Eighteen leads, 6 to 14 mm thick, leave the control cabinet of a battery transfer cart, with the outermost centres 180 mm each side of the cart's middle. This piece carries them forward between the two gearmotors. All distances count from the drive axle: the leads leave the cabinet 465 mm behind it, ten of them 342 above the floor and eight 380, and lie level from 365 behind the axle, most turn off to the sides between 600 and 810 ahead, and the last rises at 930 ahead. The only fixing is an axle beam, 150 mm wide, right above the axle, with its underside 436 above the floor. Above their side bosses the gear cases leave 470 mm between them. A brake cable crosses below on two clips with M5 screws, 887 ahead, 70 right and 170 left of the middle. Dust and vibration are normal; 60 are made yearly.

Everything hangs from one 150 mm wide beam, so the tray must be stiff over a long overhang: 845 mm forward of the beam. Sides 80 mm high give 2 mm sheet that stiffness at little weight.

The trough is 400 mm wide. The outermost leads, up to 12 mm thick, reach 186 mm from the middle, inside walls at 198, so, seen from above, every lead runs straight on from its gland. Lips of 20 mm turn outward at the top. They lie flat under the beam for welding, stiffen the free edges, and still leave 15 mm to each gear case.

It starts 350 mm behind the axle and ends 920 ahead, just short of where the last lead rises: 1270 mm in all. Two 5.5 mm holes in the floor take the clips.

Ten leads leave the cabinet 16 mm below the top of the trough's floor (342 against 358) and climb onto it over its rear edge. Vibration can work a bare cut edge through their insulation, so rubber edge trim for 2 mm sheet covers the floor's rear edge, and its front edge, where the last lead rises. Each length is 390 mm, as the floor is flat for 392 between its bends, and is pushed on after painting, before the leads go in. It lifts the leads by some 2 mm, which they easily bend to.

The material is S235, because the tray is welded to the frame and painted with it. The blank is laser cut and bent on the brake, lips first.

CAD program (FreeCAD, mm):

```python
"""Cable tray, drawn along z from its rear end forward; y points up from its underside, x to the cart's left.
CABLE_TRAY_END and CLIP_Y count rearward from the cart's middle, where the drive axle lies at 1500."""

import math

import FreeCAD as App
import Part
from FreeCAD import Vector

ENDS = (-1, 1)  # here the right and the left side
CLEARANCE = {3: 3.4, 4: 4.5, 5: 5.5, 6: 6.6, 8: 9, 10: 11, 12: 13.5, 16: 17.5, 20: 22}  # ISO 273


def grid_of(xs, ys):
    return [(x, y) for x in xs for y in ys]


CABINET_T = 2
CABLE_TRAY, CABLE_TRAY_LIP, CABLE_TRAY_END = (400, 80, 1270), 20, 1850  # width, height, length; it hangs under the axle beam, between the gearmotors
CABLE_TRAY_LINE = [(s * (CABLE_TRAY[0] / 2 + out), z) for s in ENDS for out, z in ((CABLE_TRAY_LIP, CABLE_TRAY[1] - CABINET_T), (0, CABLE_TRAY[1] - CABINET_T), (0, 0))[::-s]]
CLIP_OFF = 13
CLIP_XS = (-70, 170)
CLIP_Y = 600
CLIP_BOLTS = grid_of(CLIP_XS, (CLIP_Y + CLIP_OFF,))


def outline(points):
    """A closed outline; a third number rounds that corner."""
    corners = [Vector(p[0], p[1], 0) for p in points]
    bends = []  # start, middle and end of each corner's arc, or just the corner
    for i, (p, corner) in enumerate(zip(points, corners)):
        if len(p) == 3:
            radius = p[2]
            u = (corners[i - 1] - corner).normalize()
            v = (corners[(i + 1) % len(corners)] - corner).normalize()
            half = u.getAngle(v) / 2
            start = corner + u * (radius / math.tan(half))
            middle = corner + (u + v).normalize() * (radius / math.sin(half) - radius)
            end = corner + v * (radius / math.tan(half))
            bends.append((start, middle, end))
        else:
            bends.append((corner,))
    edges = []
    for bend, following in zip(bends, bends[1:] + bends[:1]):
        if len(bend) == 3:
            edges.append(Part.Arc(*bend).toShape())
        edges.append(Part.LineSegment(bend[-1], following[0]).toShape())
    return Part.Face(Part.Wire(edges))


def bent_section(line, thickness, radius):
    """The section of a bent plate that lies to the left of line, with one inside radius at every bend."""
    points = [Vector(x, y, 0) for x, y in line]
    ways = [(b - a).normalize() for a, b in zip(points, points[1:])]
    near, far = [], []
    for point, a, b in zip(points, ways[:1] + ways, ways + ways[-1:]):
        other = point + Vector(-a.y - b.y, a.x + b.x, 0) * (thickness / (1 + a.dot(b)))
        turn = a.cross(b).z
        radii = [(), ()] if abs(turn) < 1e-9 else [(radius + thickness,), (radius,)][:: 1 if turn > 0 else -1]
        near.append((point.x, point.y, *radii[0]))
        far.append((other.x, other.y, *radii[1]))
    return outline(near + far[::-1])


def bent_strip(line, thickness, radius, width):
    return bent_section(line, thickness, radius).extrude(Vector(0, 0, width))


CLIP_HOLES = [(x, CABLE_TRAY_END - y) for x, y in CLIP_BOLTS]

part = bent_strip(CABLE_TRAY_LINE, CABINET_T, CABINET_T, CABLE_TRAY[2])  # after painting, rubber edge trim goes on the floor's front and rear edges
for x, z in CLIP_HOLES:
    part = part.cut(Part.makeCylinder(CLEARANCE[5] / 2, 2 * CABINET_T, Vector(x, -CABINET_T, z), Vector(0, 1, 0)))

result = part
Part.show(result)
```
